Selenium cells that absorb mains spikes are stacked on a 4.83 mm threaded stud, and one of these parts closes each end of the stack, passing the nut's pressure to the cells while insulating the end terminal from the stud, with up to 358 V of mains peak between them and at least 3 mm through air. Measured from the terminal's outer face, on which the part sits, a loose insulating tube round the stud, 10 mm outside and 8 mm inside, stands 1 mm proud and must never take the nut's pressure; the terminal is a 20 mm ring with a 10.3 mm hole and a tongue reaching 23 mm from the axis. On the part's other side lie a 15 mm flat washer, an 11 mm conical spring washer and the nut, all at the stud's potential. Surges heat the cells, the cabinet's air reaches 40 °C, and the yearly need is 6,000.

A plain flat disc would rest on the tube's proud end and press it. The insulation therefore has to interlock with the tube.

- A groove 1.5 mm deep takes the tube's end and leaves 0.5 mm beyond it, so the nut presses the cells and not the tube.
- A 5 mm spigot runs on inside the tube with at least 0.15 mm of play all round. From terminal to stud the path is now 1 mm up the tube, 1 across its end, 6 back and 1.3 across the spigot's tip, or about 9 mm with the tube centred.
- Outside, the 26 mm disc reaches 5.5 mm past the flat washer and is 3.5 mm thick, which also gives 9 mm to the terminal's tongue.
- The conical washer's rim presses just outside the groove, where the disc has its full thickness.

Compression-moulded BMC forms groove and spigot in one step, and as a thermoset it does not melt when surges heat the cells. All upright faces have 0.5° of draft. The disc is painted with the whole suppressor.

CAD program (CadQuery, mm):

```python
"""End disc."""

from math import radians, tan
import cadquery as cq

STACK_BORE = 10.3
END_D = 26
END_T = 3.5
END_BORE, SPIGOT_D, SPIGOT_L, GROOVE_DEPTH, END_DRAFT = 5, 7.7, 5, 1.5, 0.5


def turned(*profile):
    """A body of revolution through (radius, z)."""
    return cq.Workplane("XZ").polyline(profile).close().revolve(360, (0, 0), (0, 1))


slope = tan(radians(END_DRAFT))

result = turned(
    (END_BORE / 2, -SPIGOT_L),
    (SPIGOT_D / 2 - (SPIGOT_L + GROOVE_DEPTH) * slope, -SPIGOT_L),
    (SPIGOT_D / 2, GROOVE_DEPTH),
    (STACK_BORE / 2, GROOVE_DEPTH),
    (STACK_BORE / 2 + GROOVE_DEPTH * slope, 0),
    (END_D / 2 - END_T * slope, 0),
    (END_D / 2, END_T),
    (END_BORE / 2 + (SPIGOT_L + END_T) * slope, END_T),
)
```
